The spine of a dispensing robot's vertical axis: it carries two rails and is bolted to the cross slide.

Datum: bottom middle of its rear face; x right, y up, z forward, mm.

- Cross slide, M5 from behind: x -31 and 10, y 7 and 167; 5 mm dowels at x -10.5.
- Two 12 mm rails at x ±21, seated at z 9; eight M3 each at 25 pitch from y 24.
- Home sensor, M3: (0,180), (0,202), with a lead to pass near (9,235).
- End plates at y 0 and 261: M4 at x 0, ±21 below and 0, ±11 above, z 5. The upper one carries the drive screw and needs two dowels at x ±31.
- A sheet cover, 75 wide inside, has side slots from z 0 to 31. The moving carriage fills z 22 to 30 in them. Above and below it, no more than 12 of their width may stay open.
- Moment from the slide: 12 N m.
- 300 a year.

Rails must lie straight and parallel, so their seats are cut in one clamping: 12.1 mm wide and 1 mm deep in a 10 mm plate of 6061-T6. The plate is 75 mm wide, filling the cover, and 261 tall.

Above and below the carriage, the cover's slots would stay open from the plate's front at z 10 to z 31, which is 21 mm. Two lips, 2 mm thick, stand along the plate's edges up to z 21. They narrow each slot to 10 mm and stay 1 mm clear of the carriage. Milling them from the same block saves two strips and their screws, and the lower end plate can locate between them.

The M5 threads run through the plate, so the whole axis is fitted from behind. The cross slide's dowels enter 5.1 mm holes. The upper end plate's two are pressed into this part, 9 mm deep, because that plate carries the drive screw.

CAD program (OpenSCAD, mm):

```openscad
// Z back.

$fn = 96;

BACK = [-90, 0, 0];
FRONT = [90, 0, 0];
UP = [0, 0, 0];
DOWN = [180, 0, 0];
PITCH = [[3, 0.5], [4, 0.7], [5, 0.8], [6, 1], [8, 1.25], [10, 1.5]];  // ISO metric coarse
CORE = [[3, 2.5], [4, 3.3], [5, 4.2], [6, 5], [8, 6.8], [10, 8.5]];
SHEET = 1.5;
LEAD_IN = 0.4;
DOWEL_D = 5;
DOWEL_SEAT = 9;
DOWEL_SLIP = 5.1;  // the reamed hole that slips over a dowel's free end
EPS = 0.01;

function grid(xs, ys, zs = [0]) = [for (x = xs, y = ys, z = zs) [x, y, z]];
function pair(half, middle = 0) = [middle - half, middle + half];
function row(pitch, count, middle = 0) =
    [for (k = [0 : count - 1]) middle + (k - (count - 1) / 2) * pitch];

OVERRUN = 2;
SENSOR_HOLES = grid(pair(11), [0]);
RISER_Y = 80;
// x and y from a point 87 above the datum
Z_UNIT_HOLES = grid([-31, 10], pair(RISER_Y));
Z_UNIT_DOWELS = grid([-10.5], pair(RISER_Y));
X_HEIGHT = 482;
Z_STROKE = 105;
Z_LOW = 395;
HOOD_HALF = 39;
Z_HALF = HOOD_HALF - SHEET;
Z_BACK_H = 261;
Z_BACK_T = 10;
Z_SEAT = 9;
Z_RAIL_X = 21;
Z_RAIL_W = 12;
Z_RAIL_H = 13;
Z_PARKED = 164;
Z_MID = Z_PARKED - Z_STROKE / 2;
Z_RAIL_HOLES = grid(pair(Z_RAIL_X), row(25, 8, Z_MID), [Z_SEAT]);
Z_CARRIAGE_Z = Z_SEAT + Z_RAIL_H;
Z_LIP_T = 2;
Z_LIP_TOP = Z_CARRIAGE_Z - 1;
Z_HOME_Y = 25;
Z_LEAD_HOLE = [9, 235, Z_BACK_T];
Z_SENSOR_Y = Z_PARKED + Z_HOME_Y + OVERRUN;
Z_END_XS = row(11, 3);
Z_FOOT_XS = row(21, 3);
HEAD_DOWELS = grid(pair(31), [Z_BACK_H], [Z_BACK_T / 2]);

// Holes that open toward way.
module drilled(points, way, d, depth) {
    for (p = points)
        translate(p) rotate(way) translate([0, 0, -depth])
            cylinder(d = d, h = depth + EPS);
}

// Blind threads, with the tap drill three pitches deeper.
module tapped(points, way, m, depth) {
    drilled(points, way, lookup(m, CORE), depth + 3 * lookup(m, PITCH));
    drilled(points, way, m, depth);
}

// A fit, with its lead-in chamfer.
module reamed(points, way, d, depth) {
    drilled(points, way, d, depth);
    for (p = points)
        translate(p) rotate(way) translate([0, 0, -LEAD_IN - EPS])
            cylinder(r1 = d / 2 - EPS, r2 = d / 2 + LEAD_IN + EPS, h = LEAD_IN + 2 * EPS);
}

// Seats that dowels are pressed into.
module dowelled(points, way, depth) {
    reamed(points, way, DOWEL_D, depth);
}

// Holes that slip over the dowels of another piece.
module located(points, way, depth) {
    reamed(points, way, DOWEL_SLIP, depth);
}

// The plate with its two lips and the seats of the rails.
module profile() {
    difference() {
        translate([-Z_HALF, 0])
            square([2 * Z_HALF, Z_LIP_TOP]);
        translate([-Z_HALF + Z_LIP_T, Z_BACK_T])
            square([2 * (Z_HALF - Z_LIP_T), Z_LIP_TOP - Z_BACK_T + EPS]);
        for (x = pair(Z_RAIL_X))
            translate([x - Z_RAIL_W / 2 - 0.05, Z_SEAT])
                square([Z_RAIL_W + 0.1, Z_BACK_T - Z_SEAT + EPS]);
    }
}

difference() {
    translate([0, Z_BACK_H, 0]) rotate([90, 0, 0])
        linear_extrude(Z_BACK_H) profile();

    drilled(Z_RAIL_HOLES, UP, 3, Z_SEAT + EPS);
    translate([0, X_HEIGHT - Z_LOW, Z_BACK_T])
        drilled(Z_UNIT_HOLES, UP, 5, Z_BACK_T + EPS);
    translate([0, X_HEIGHT - Z_LOW, 0])
        located(Z_UNIT_DOWELS, DOWN, Z_BACK_T + EPS);
    drilled([for (p = SENSOR_HOLES) [0, Z_SENSOR_Y + p[0], Z_BACK_T]], UP, 3, Z_BACK_T + EPS);
    drilled([Z_LEAD_HOLE], UP, 5.5, Z_BACK_T + EPS);
    tapped(grid(Z_FOOT_XS, [0], [Z_BACK_T / 2]), FRONT, 4, 9);
    tapped(grid(Z_END_XS, [Z_BACK_H], [Z_BACK_T / 2]), BACK, 4, 9);
    dowelled(HEAD_DOWELS, BACK, DOWEL_SEAT);
}
```
